This short tube leads oil out of the tank of a hydraulic moulding machine to its pump. It passes through a 6 mm mild steel tank wall, below the oil level, and the joint there must stay tight.

Take the wall's outer face as datum. Outside, a suction hose of 60 mm bore comes to within 24 mm of the wall and is held by a clamp band 20 mm wide. Inside, a 0.9 kg strainer screws on by an M60 x 2 thread, 18 mm deep. The strainer is turned on after the tube is in place, so it needs free space between itself and the wall.

The pump draws 110 L/min through a 50 mm inlet. Keep the suction speed under 1 m/s so that the oil does not release air. The oil is warm mineral oil, and the pressure is slightly below atmospheric. Plan for 1,500 a year.

A 50 mm bore matches the pump's inlet and gives 1,833,000 / 1,963 = 930 mm/s, just inside the 1 m/s limit.

The outside is 60 mm over the whole length. That one diameter suits the hose, the hole in the wall and the M60 x 2 thread, so the part is a plain turned sleeve without steps. Its wall is 5 mm, and nearly 4 mm remains under the thread. S235 welds readily to the tank wall, which makes the joint tight below the oil level.

It is 102 mm long. Outside, 62 mm stands out from the wall, so the hose overlaps it by 38 mm and the 20 mm band sits fully on the tube. Inside, 34 mm stands out: 18 mm for the strainer's thread and 16 mm clear, so that the strainer can be turned without touching the wall or the weld.

Both ends have 1.5 mm outside chamfers, which start the hose and the thread.

The model, in build123d:

```python
"""Suction nipple."""

from types import SimpleNamespace as Sizes
from build123d import *

SUCTION = Sizes(d=60, bore=50, flange=(76, 102, 12), screws=(42.9, 77.8), spigot=62, hose=(22, 150, 72), nipple=(-62, 40), thread=(2, 22), strainer=(110, 220), band=20)  # SAE flange 2
ADD = Mode.ADD


def outline(points, radius=0):
    """A closed sketch; a third number on a point is that corner's radius."""
    with BuildSketch() as sketch:
        Polygon(*[p[:2] for p in points], align=None)
        for p in points:
            if r := p[2] if len(p) > 2 else radius:
                fillet(sketch.vertices().sort_by_distance((*p[:2], 0))[0], r)
    return sketch.sketch


def turned(profile, along="z", mode=ADD):
    """Revolves a half section, given as (radius, height)."""
    plane, axis = {"z": (Plane.XZ, Axis.Z), "x": (Plane.YX, Axis.X), "y": (Plane.XY, Axis.Y)}[along]
    revolve(plane.location * outline(profile), axis, mode=mode)


def stepped(start, *steps, hole=0, edge=1):
    """A shaft or sleeve along z from its steps (diameter, end), chamfered at both ends."""
    points, z = [], start
    for d, end in steps:
        points += [(d / 2, z), (d / 2, end)]
        z = end
    first, last = points[0][0], points[-1][0]
    turned([(hole / 2, start), (first - edge, start), (first, start + edge), *points[1:-1], (last, z - edge), (last - edge, z), (hole / 2, z)])


with BuildPart() as nipple:
    stepped(SUCTION.nipple[0], (SUCTION.d, SUCTION.nipple[1]), hole=SUCTION.bore, edge=1.5)

result = nipple.part
```
